A balancing cylinder pushes on a robot's lower arm through this pin, which crosses a slot in a cast boss. Depths count inward from the boss's machined outer face, which is 96 mm across.

- Outer cheek: 48 mm bore, from 0 to 38.
- Slot: 38 to 82. The rod's bearing, 40 x 80 x 28, has its inner ring from 46 to 74.
- Inner cheek: the 48 bore goes on to 84, then a 40 bore to 130. A loose ring, 74 to 84, rests on that ledge.
- The bearing's inner ring must be clamped against the loose ring with about 40 kN.
- Load at the bearing's middle: 41 to 53 kN in work, 60 at peak.
- The pin goes in from outside and must come out again for service. The boss may be tapped.
- Dust and splashes. 300 are needed a year.

Both cheeks carry the pin. Taking their reactions at mid-cheek, 87 mm apart, the moment is 60 x 41 x 46 / 87 = 1,300 N m. A 40 mm section (6,280 mm³) then sees 207 MPa, so I choose quenched and tempered 42CrMo4.

The pin steps once, from 47.96 to 39.99 mm at a depth of 46. The step lets it pass in from outside, and its shoulder presses on the bearing's inner ring. Both seats are turned in one chucking and ground, so the two bores do not bind. They are induction-hardened, since the ring goes on by hand and could otherwise wear its seat.

The head is a disc 92 across and 8 thick, which stands 0.5 mm off the boss when the shoulder touches. Eight M5 screws therefore pull on the bearing ring instead of closing on the iron. Their heads are sunk 5 mm. The far end stops 2 mm short of the bore's bottom.

With only 0.01 and 0.04 mm of play the pin's seats can stick once water and dust reach them, and the screws' clearance holes give nothing to draw it out by. The head therefore has two opposite M8 threads right through it, on the screws' 72 mm circle and midway between screws, for jacking screws that push on the boss.

The inner corner at the step has a radius of 0.8 mm, which the bearing ring's 1.1 mm chamfer clears. The pin still carries 60 x 46 / 87 x 27 = 857 N m there, or 136 MPa before the notch adds to it. A wheel cannot grind a sharp corner, and a crack could start in one. With the radius the notch raises the stress about 2.6 times, to some 350 MPa, against a yield of 650.

CAD program (OpenSCAD, mm):

```openscad
// Front pin. z = 0 is the boss's machined outer face and z points out of the boss, so depths are negative here.

$fn = 96;

CLEARANCE = 5.5;  // M5, ISO 273 medium
COUNTERBORE = 10;
SLIP = 0.04;
SNUG = 0.01;

ROD_BEARING = 40;
PIN_DRAW_GAP = 0.5;

start = -128;
step = -46;
end = 8.5;
journal = ROD_BEARING - SNUG;
seat = 48 - SLIP;
head = 92;
chamfer = 1;

holes_r = 36;
screws = 8;
grip = 3 + PIN_DRAW_GAP;
jacking_d = 8;  // right through the head, midway between screws: jacking screws push on the boss
STEP_R = 0.8;  // in the inner corner at the step; the bearing ring's chamfer of 1.1 clears it

eps = 0.01;

module circle_of(r, count, start = 0) {
    for (k = [0 : count - 1])
        rotate([0, 0, start + 360 * k / count])
            translate([r, 0, 0])
                children();
}

module turned() {
    rotate_extrude($fn = 192)
        polygon(concat(
            [
                [0, start],
                [journal / 2 - chamfer, start],
                [journal / 2, start + chamfer]
            ],
            [for (a = [180 : -7.5 : 90])
                [journal / 2 + STEP_R + STEP_R * cos(a), step - STEP_R + STEP_R * sin(a)]],
            [
                [seat / 2 - chamfer, step],
                [seat / 2, step + chamfer],
                [seat / 2, PIN_DRAW_GAP],
                [head / 2 - chamfer, PIN_DRAW_GAP],
                [head / 2, PIN_DRAW_GAP + chamfer],
                [head / 2, end - chamfer],
                [head / 2 - chamfer, end],
                [0, end]
            ]
        ));
}

module screw_hole() {
    translate([0, 0, -0.5])
        cylinder(d = CLEARANCE, h = end + 0.5 + eps);
    translate([0, 0, grip])
        cylinder(d = COUNTERBORE, h = end - grip + eps);
}

module jacking_thread() {
    translate([0, 0, -1])
        cylinder(d = jacking_d, h = end + 1 + eps);
}

difference() {
    turned();
    circle_of(holes_r, screws, 22.5) screw_hole();
    circle_of(holes_r, 2) jacking_thread();
}
```
